Sixteen of these fingers, 4800 a year, reach under a 40 kg paper sack of flour and lift it off a roller table. Each swings about a shaft, and from that axis it is fixed to two rails whose inner faces lie 30 mm outward, at 65 and 137 mm down; the sack's underside is 171 mm down, and the gaps between the rollers are 20 mm wide and 80 mm deep. A finger carries up to 70 N at 60 mm inward, and if it alone is caught by the tip the drive pushes there with about 345 N.

The finger must be thin sideways and deep upright, must not rust, and is wanted in thousands. A laser-cut profile of 12.7 mm 304, tumbled so that no edge cuts paper, gives all that. It leaves 3.6 mm on each side in the roller gap.

A shank 14 mm wide hangs from the rails and turns into a finger that reaches 116 mm past the axis. The finger tapers from about 15 mm at its root to 5 mm at the tip, so it slips under the sack's edge. On its swing the tip dips 56 mm below the sack.

M5 threads go right through the shank for the rail screws. At the lower one 251 mm³ remain. The normal load gives 23 MPa there, and a caught tip about 165 MPa, still under the 205 MPa yield. A damaged finger comes off with its two screws.

The model, in build123d:

```python
"""Tine."""

import math
from dataclasses import dataclass
from functools import cache
from build123d import *

TINE_THICK = 12.7
TINE_OUTLINE = [(30, -55), (30, -185, 10), (-116, -195, 1.5), (-116, -190, 1.5), (16, -171, 6), (16, -55)]
TINE_BACK = 30
RAKE_RAILS_AT = (-65, -137)
PITCH = {3: 0.5, 4: 0.7, 5: 0.8, 6: 1.0, 8: 1.25, 10: 1.5, 12: 1.75, 16: 2.0}
TAP_DRILL = {3: 2.5, 4: 3.3, 5: 4.2, 6: 5.0, 8: 6.8, 10: 8.5, 12: 10.2, 16: 14.0}


def outline(points, plane=Plane.XY):
    """A face through corners (x, y) or (x, y, radius); a negative radius is a chamfer."""
    corners, runs = [Vector(*p[:2]) for p in points], []
    for k, (point, corner) in enumerate(zip(points, corners)):
        a, b = (corners[k - 1] - corner).normalized(), (corners[(k + 1) % len(points)] - corner).normalized()
        radius, half = point[2] if len(point) > 2 else 0, math.radians(a.get_angle(b)) / 2
        back = radius / math.tan(half) if radius > 0 else -radius
        middle = [corner + (a + b).normalized() * (radius / math.sin(half) - radius)] if radius > 0 else []
        runs.append([corner + a * back, *middle, corner + b * back] if radius else [corner])
    edges = []
    for run, following in zip(runs, runs[1:] + runs[:1]):
        if len(run) > 1:
            edges.append(Edge.make_three_point_arc(*run) if len(run) == 3 else Edge.make_line(*run))
        edges.append(Edge.make_line(run[-1], following[0]))
    face = Face(Wire(edges))
    return plane.from_local_coords(face if face.normal_at().Z > 0 else -face)


def profile(points):
    """Half a round piece's section, as (radius, z), to be revolved about Z."""
    return outline(points, Plane.XZ)


def spun(points, plane=Plane.XY):
    return plane.from_local_coords(Solid.revolve(profile(points), 360, Axis.Z))


@dataclass(frozen=True)
class Holes:
    """Holes under a face: drilled, reamed or tapped (d is then the thread), through or blind, with a counterbore (diameter, depth) or a lead-in."""
    name: str
    plane: Plane
    points: list
    d: float
    depth: float
    how: str = "drill"
    through: bool = False
    sink: tuple = None
    lead: float = 0

    @property
    def drilled(self):
        """How deep the drill's full diameter goes."""
        return self.depth + (0 if self.through else {"tap": 2 * PITCH.get(self.d, 0), "ream": 1.5, "drill": 0}[self.how])

    def solids(self):
        pilot = TAP_DRILL[self.d] if self.how == "tap" else self.d - 0.2 * (self.how == "ream")
        mouth = [(self.d / 2 + self.lead, 0), (self.d / 2, -self.lead)] if self.lead else [(self.d / 2, 0)]
        points = [(0, 0), (self.sink[0] / 2, 0), (self.sink[0] / 2, -self.sink[1]), (self.d / 2, -self.sink[1])] if self.sink else [(0, 0), *mouth]
        points.append((self.d / 2, -self.depth))
        if self.drilled > self.depth:
            points += [(pilot / 2, -self.depth), (pilot / 2, -self.drilled)]
        points.append((0, -self.drilled - (0 if self.through else 0.182 * pilot)))
        return [spun(points, self.plane.shift_origin(self.plane.from_local_coords(p))) for p in self.points]

    def places(self):
        """Where the screws' heads bear."""
        return [self.plane.location * Pos(*p, -self.sink[1] if self.sink else 0) for p in self.points]


def tapped(name, plane, points, thread, depth, through=False):
    return Holes(name, plane, points, thread, depth, "tap", through)


def machine(cuts):
    """Takes the machined features out of the part that is being built."""
    for cut in cuts:
        add(cut.solids(), mode=Mode.SUBTRACT)


def one(builder):
    """The builder's single solid, about its own origin."""
    (solid,) = builder.part.solids()
    return solid


def flat(face, thick, holes=(), cuts=()):
    """A plate with round holes (x, y, d)."""
    with BuildPart() as plate:
        extrude(face, thick)
        for x, y, d in holes:
            with Locations((x, y, thick)):
                Hole(d / 2)
        machine(cuts)
    return one(plate)


def edge_holes(x):
    """The plane of a plate's outer edge, in which the rails' screws lie along Y."""
    return Plane((x, 0, TINE_THICK / 2), (0, 1, 0), (1, 0, 0)), [(y, 0) for y in RAKE_RAILS_AT]


def tine_cuts():
    return [tapped("rail screws", *edge_holes(TINE_BACK), 5, TINE_BACK - TINE_OUTLINE[-1][0], True)]


@cache
def make_tine():
    return flat(outline(TINE_OUTLINE), TINE_THICK, cuts=tine_cuts())


result = make_tine()
```
